- Carries a motor's stator, its rotor bearing and its driver board at the back of a robot's leg drive. 4,800 a year.
- Datum: motor axis and the housing's rear face; forward is positive.
- Housing: 89.4 mm mouth, 101 mm outside, six M2.5 threads on a 94 mm circle.
- Stator: 60 mm bore, laminations from 4.7 to 22.7; coils reach back to 1.7, outside radius 31.
- Bearing: 21 mm outside, from 5.2 to 12.2; its outer ring is clamped from the front by a ring with three M2 screws on a 26 mm circle.
- Rotor: 53.8 mm across, from 15.7 forward. Encoder parts: 32 mm across, back to the board.
- Board: 72 mm across, front face at -2.8, three M2.5 screws on a 65 mm circle. Two solder tails, 1.5 long, 27 from the axis and 3.6 to each side.
- Cover: 73 mm bore, front face at -1.8; its six M2.5 screws pass through this part into the housing.
- Three 2.5 mm phase pins at radius 33 and two 0.6 mm sensor pins pass through.
- Torque: 8.4 N m peak. Indoors.

Stator and bearing must share one axis, so one piece holds both, turned in 6061 in two chuckings and anodised with bare seats.

Between board and coils there are 4.5 mm. A 3 mm wall leaves 1 mm behind it and 0.5 mm in front. A 1.2 mm spigot centres it in the housing.

The stator is bonded to a hollow post of 59.96 mm. Peak torque puts 8.4 / 0.03 = 280 N on 3,300 mm² of bond, or 0.08 MPa. The post's bore of 54.6 mm clears the rotor by 0.4 mm all round. A web across it holds the bearing in a seat 6.8 mm deep, so the 7 mm ring stands 0.2 mm proud and is always squeezed.

Behind the web a 33 mm recess takes the encoder parts. Three milled pads, 1 mm high, carry the board. The wall is hollowed 2 mm under the solder tails, which leaves them 1.5 mm clear. The phase pins' holes are 3.7 mm, 0.6 mm clear all round.

CAD program (build123d, mm):

```python
"""Leg stator carrier. Z is the motor axis and points forward; the housing's rear face lies at z = -43.2."""

import math
from types import SimpleNamespace as Sizes
from build123d import *

X, Y, Z = Vector(1, 0, 0), Vector(0, 1, 0), Vector(0, 0, 1)


def sin(degrees):
    return math.sin(math.radians(degrees))


def cos(degrees):
    return math.cos(math.radians(degrees))


CLEAR = {2: 2.4, 2.5: 2.9, 3: 3.4, 4: 4.5, 5: 5.5, 6: 6.6, 8: 9}
PITCH = {2: 0.4, 2.5: 0.45, 3: 0.5, 4: 0.7, 5: 0.8, 6: 1, 8: 1.25}
LEAD = 0.5
SLIP = 0.02
CUT = Mode.SUBTRACT


def polar(radius, angles):
    return [(radius * cos(a), radius * sin(a)) for a in angles]


def spaced(count, first=0.0):
    return [first + 360 * k / count for k in range(count)]


def joined(bends):
    """The face inside a chain of (arrive, middle, leave) points: arcs with straight lines between them."""
    edges = []
    for (a, m, b), (c, _, _) in zip(bends, bends[1:] + bends[:1]):
        edges += [Edge.make_three_point_arc(a, m, b)] if (a - b).length > 1e-6 else []
        edges += [Edge.make_line(b, c)] if (b - c).length > 1e-6 else []
    face = Face(Wire(edges))
    return face if face.normal_at().Z > 0 else -face


def outline(corners):
    """A polygon; a corner (u, v, r) is rounded."""
    points, bends = [Vector(*c[:2]) for c in corners], []
    for k, p in enumerate(points):
        a, b, r = (points[k - 1] - p).normalized(), (points[(k + 1) % len(points)] - p).normalized(), (*corners[k], 0)[2]
        half = a.get_angle(b) / 2
        bends.append((p + a * (r * cos(half) / sin(half)), p + (a + b).normalized() * (r / sin(half) - r), p + b * (r * cos(half) / sin(half))) if r else (p, p, p))
    return joined(bends)


def disc(radius, u=0, v=0):
    return Pos(u, v) * Face(Wire.make_circle(radius))


def panel(u0, u1, v0, v1, r=0):
    return outline([(u0, v0, r), (u1, v0, r), (u1, v1, r), (u0, v1, r)])


def prism(face, axis, lo, hi):
    """A sketch drawn along an axis. Its coordinates: y, z along X; x, z along Y; x, y along Z; or those of a plane."""
    plane, along = (axis, axis.z_dir) if isinstance(axis, Plane) else (Plane.YZ if axis == X else Plane.XZ if axis == Y else Plane.XY, axis)
    return Solid.extrude(Pos(along * lo) * (plane * face), along * (hi - lo))


def pad(face, axis, lo, hi, mode=Mode.ADD):
    add(prism(face, axis, lo, hi), mode=mode)


def pocket(face, axis, lo, hi):
    pad(face, axis, lo, hi, CUT)


def on_plane(plane, spots, height=0.0):
    return [plane.from_local_coords((u, v, height)) for u, v in spots]


def holes(points, along, diameter, depth):
    with Locations([Plane(p, z_dir=along).location for p in points]):
        Cylinder(diameter / 2, depth, align=(Align.CENTER, Align.CENTER, Align.MIN), mode=CUT)


def tapped(points, along, m, depth, blind=True):
    """Threads, at their major diameter; a blind one is drilled two pitches deeper."""
    holes(points, along, m, depth)
    if blind:
        holes(points, along, round((m - PITCH[m]) * 20) / 20, depth + 2 * PITCH[m])


def turn(profile):
    """Revolves a profile of (radius, z) about Z; a third value is the corner's chamfer."""
    points, corners = [Vector(*c[:2]) for c in profile], []
    for k, p in enumerate(points):
        c = (*profile[k], 0)[2]
        corners += [p + (q - p).normalized() * c for q in (points[k - 1], points[(k + 1) % len(points)])] if c else [p]
    revolve(Plane.XZ * outline([(p.X, p.Y) for p in corners]), Axis.Z)


LEG_SOCKET = Sizes(name="Leg", length=16, width=16, height=8, pins=[(-6, 3.6), (-6, -3.6)], hole=2.8, plug=14, grams=5, amps="30 A, 60 peak")
LEG = Sizes(name="Leg", reducer="Leg", flange=59, bolt_circle=54.5, bolts=8, m=4, bolt_length=20, layers=(6, 2, 3), case_angles=spaced(4, 45), case_length=10, clock=(4, 16), nose=44, seat=12, face=16,
            bore=25, race=40, width=13, shoulder=11, seal=(30, 36), hub=6, pilot=9, out_m=6, out_spots=polar(18.5, (0, 50, 130, 180, 230, 310)), dowel=(8, 26, 8), dowel_spots=polar(18.5, (90, 270)),
            gear=-14, stage=25, web=2.2, hat=1.5, stator=(30, 44.3, -41.5, -17.5), phase=(33, 2.5), wall=3, cup=(48.5, 50.5), grooves=7, back=-54.5, board=36, board_circle=32.5, small_m=2.5, rim=2, rim_length=8,
            socket=LEG_SOCKET, sockets=[(33, 0)], shims=dict(outer=(31.5, 40), inner=(25, 30)), ratio=25, efficiency=0.9, rated=2.9, peak=8.4, rpm=2100, crossed="CRBH 5013 UU, 50 x 80 x 13",
            motor="frameless motor 96 x 24, stack 18, with thermistor, 48 V, 2.9 N m, 8.4 peak at 40 A", gears="100 N m, 280 peak", grams=dict(outer=170, inner=120, case=555, carrier=125, sun=25, stator=375, rotor=145))
INLINE = Sizes(name="Inline", radius=30, room=24, bolt_circle=27, m=3, board_face=8.5, web=(15.5, 23.5), stator=(15, 24, 24, 44), end=44.5, spigot=2.5, flange=50.5, face=64.5, pilot=6.5, tube=(3, 4.5), tube_end=4,
               case_angles=spaced(8, 22.5), foot=Sizes(dowel=(3, 10, 5), dowel_spots=polar(27, (90, 270))),
               out_m=4, out_spots=polar(10, spaced(4, 45)), dowel=(4, 12, 6), dowel_spots=polar(11, (90, 270)), mount=(60, 120, 240, 300), side_screw=19.5, ratio=100, efficiency=0.7, rated=0.19, peak=0.51, rpm=8500)
ROTOR_BEARING = Sizes(bore=6, race=10.5, width=7, shaft=6.005, seat=10.49, collar=7.3)  # 3801-2RS, double row; k5 and N7
RETAINER = Sizes(inner=9, outer=15.5, thick=1, proud=0.2, m=2, spots=polar(13, spaced(3)), thread=5, room=3.5)
AIR = 0.4
END_TURNS = 3
SPIGOT = 1.2
PAD = 1
TAIL_ROOM = 3.2
ENCODER = Sizes(head=16, thick=3, gap=0.5, disc=9.5, boss=2.75, ring=(10.5, 15.5), target=1.5, hub=4.5, pins=polar(6.8, range(-39, 40, 13)), pin=0.4)
BOARD_ANGLES = spaced(3, 60)
COVER_ANGLES = spaced(6, 30)
PHASE_ANGLES, SENSOR_ANGLES, SENSOR_PIN = (90, 120, 150), (197, 204), 0.6  # as the board, which looks backward, sees them


def wall_levels(d):
    """Back and front of the stator carrier's wall."""
    return d.stator[2] - 0.5 - d.wall, d.stator[2] - 0.5


def stack_levels(d):
    """Back and front of the stator's laminations."""
    return d.stator[2] + END_TURNS, d.stator[3] - END_TURNS


def board_face(d):
    return d.board_face if d is INLINE else wall_levels(d)[0] - PAD


def target_level(d):
    return board_face(d) + ENCODER.thick + ENCODER.gap


def bearing_levels(d):
    back = target_level(d) + ENCODER.hub
    return back, back + ROTOR_BEARING.width


def cover_spots(d):
    return polar(d.cup[0] - 0.6 * d.small_m, COVER_ANGLES)


def motor_pins(d, way=-1):
    """x, y and diameter of the stiff, sleeved pins of the phases and of the winding's thermistor; way is 1 on the board."""
    radius, phase = d.phase
    return [(*spot, size) for angles, size in ((PHASE_ANGLES, phase), (SENSOR_ANGLES, SENSOR_PIN)) for spot in polar(radius, [way * a for a in angles])]


def pin_ways(d, lo, hi):
    for x, y, size in motor_pins(d):
        holes([(x, y, lo)], Z, size + 1.2, hi - lo)


def retainer_threads(d):
    tapped(on_plane(Plane.XY, RETAINER.spots, bearing_levels(d)[1] - RETAINER.proud), -Z, RETAINER.m, RETAINER.thread)


def carrier_blank(d):
    """A stator carrier as it is turned, with a ridge where the board's pads will be."""
    (back, front), (low, high), (seat, rim, *_), (lo, hi), b = wall_levels(d), bearing_levels(d), d.stator, stack_levels(d), ROTOR_BEARING
    ridge, bore, recess, ledge, face = (d.board_circle - d.small_m - 0.5, d.board + 0.5 - SLIP), d.stage + d.hat + 2 * AIR, ENCODER.head + 0.5, seat + 0.8, high - RETAINER.proud
    with BuildPart() as carrier:
        turn([(recess, back), (ridge[0], back), (ridge[0], back - PAD), (ridge[1], back - PAD), (ridge[1], back), (d.cup[1], back, 0.3), (d.cup[1], front - SPIGOT, 0.3), (rim + AIR - SLIP, front - SPIGOT),
              (rim + AIR - SLIP, front, 0.3), (ledge, front), (ledge, lo), (seat - SLIP, lo), (seat - SLIP, hi, LEAD), (bore, hi), (bore, face), (b.seat, face, LEAD), (b.seat, low),
              (b.race - 1.5, low), (b.race - 1.5, low - 1), (recess, low - 1)])
    return carrier.part


d = LEG

back, front = wall_levels(d)
x, y = (socket_at + pin + TAIL_ROOM for socket_at, pin in zip(d.sockets[0], d.socket.pins[0]))
with BuildPart() as carrier:
    add(carrier_blank(d))
    pocket(panel(0, x, -y, y, TAIL_ROOM), Z, back - PAD, front - 1)  # the sockets' solder joints lie at least 1 clear
    pocket(disc(d.cup[1]).cut(*(Rot(0, 0, a) * panel(ENCODER.head, d.flange, -3, 3) for a in BOARD_ANGLES)), Z, back - PAD, back)  # the pads centre the cover too
    tapped(on_plane(Plane.XY, polar(d.board_circle, BOARD_ANGLES), back - PAD), Z, d.small_m, PAD + d.wall, blind=False)
    holes(on_plane(Plane.XY, cover_spots(d), back), Z, CLEAR[d.small_m], d.wall)
    pin_ways(d, back, front)
    retainer_threads(d)

result = carrier.part
```
